A robot's lower leg has two parallel sheet rails, 2 mm thick, with their inner faces 50 mm apart. Near the knee they are joined along one edge only. This part ties them near the other edge, so that they neither spread nor close when the foot drags sideways with 11 N. Its axis lies 5 mm from the rails' edge, and it should not stand out beyond that edge. An M2.5 × 8 screw comes through each rail on that axis. The part stays in view and may be touched. It is used indoors; 3,000 are needed each year.

The rails fix the length at 50 mm, which leaves the diameter, the threads and the material. I turn it from bright brass C360 rod, which cuts and taps freely and needs no finish to be on show.

The rod is 5 mm across, so only the ends are worked: sawn, faced, chamfered 0.3 mm, drilled and tapped in the collet. That leaves 1.25 mm of wall round the M2.5 thread, and keeps the rod 2.5 mm inside the rails' edge.

Each screw reaches 8 − 2 = 6 mm into the spacer. The thread is 7 mm deep and the tapping drill goes 2 mm further, so the screw clamps the rail before it meets the bottom.

CAD program (CadQuery, mm):

```python
"""Shin spacer."""

import cadquery as cq

HORN_FACE = 25
SPACER_D = 5
SPACER_TAP = 7

part = (
    cq.Workplane("XY")
    .circle(SPACER_D / 2)
    .extrude(HORN_FACE, both=True)
    .faces("|Z")
    .edges()
    .chamfer(0.3)
)
for side in (">Z", "<Z"):
    part = (
        part.faces(side)
        .workplane()
        .cboreHole(2.05, 2.5, SPACER_TAP, depth=SPACER_TAP + 2)  # M2.5
    )

result = part
```
